Motor leads and two steel posts rise through a 100.4 mm hole in a 15 mm steel plate and swing 90° each way with the steering of a driverless vehicle. The furthest of them reaches 41 mm from the hole's axis. This piece keeps the leads off the plate's edge. On the plate's upper face there are M3 threads 54.5 mm to either side of the axis, bearing screws whose heads come within 61.5 mm of it, and a sheet trough 13 mm above. The only load is a lead rubbing now and then, indoors. Fifty are needed a year.

Leads that may rub want a smooth, slippery edge, so the ring is acetal. It is round throughout and is turned from thick tube; 50 a year would not pay for a mould.

A sleeve of 100 mm outside and 90 mm inside lines the full 15 mm of the hole. It leaves 0.2 mm all round to drop in, and 4 mm between its bore and the posts. The bore has a 2 mm chamfer at the top and 1.5 mm at the bottom, so no square corner meets a lead.

A flange of 118 mm by 4 mm rests on the plate, 2.5 mm inside the bearing screws' heads. Two 3.4 mm holes take the M3 screws.

CAD program (build123d, mm):

```python
"""Guard ring."""

from math import cos, hypot, radians, sin
from build123d import *

PLATE = 15
GUARD_D, GUARD_PCD = 100, 109
CLEAR = {3: 3.4, 4: 4.5, 5: 5.5, 6: 6.6, 8: 9, 10: 11, 12: 13.5}


def polar(r, angle):
    return r * cos(radians(angle)), r * sin(radians(angle))


def circle_of(pcd, count, start=0):
    return [polar(pcd / 2, start + 360 * i / count) for i in range(count)]


def outline(*corners):
    """A face through corners (x, y), or (x, y, radius) where the corner is rounded."""
    with BuildSketch() as sketch:
        points = [c[:2] for c in corners]
        turn = sum(a[0] * b[1] - a[1] * b[0] for a, b in zip(points, points[1:] + points[:1]))
        Polygon(*(points if turn > 0 else points[::-1]), align=None)
        for c in corners:
            if len(c) > 2:
                fillet(sketch.vertices().sort_by_distance((*c[:2], 0))[0], c[2])
    return sketch.sketch


def chamfered(profile):
    """The corners of a turned piece's half section; (r, z, c) is a corner with a chamfer c."""
    points = []
    for before, here, after in zip(profile[-1:] + profile[:-1], profile, profile[1:] + profile[:1]):
        for other in (before, after) if len(here) > 2 else (here,):
            share = here[2] / hypot(other[0] - here[0], other[1] - here[1]) if other is not here else 0
            points.append((here[0] + (other[0] - here[0]) * share, here[1] + (other[1] - here[1]) * share))
    return points


def half_section(profile):
    return Plane.XZ * outline(*chamfered(profile))


GUARD_RING = [(45, -PLATE, 1.5), (GUARD_D / 2, -PLATE, 1), (GUARD_D / 2, 0), (59, 0), (59, 4, 0.5), (45, 4, 2)]

with BuildPart() as ring:
    revolve(half_section(GUARD_RING), Axis.Z)
    with Locations(*circle_of(GUARD_PCD, 2)):
        Hole(CLEAR[3] / 2)

result = ring.part
```
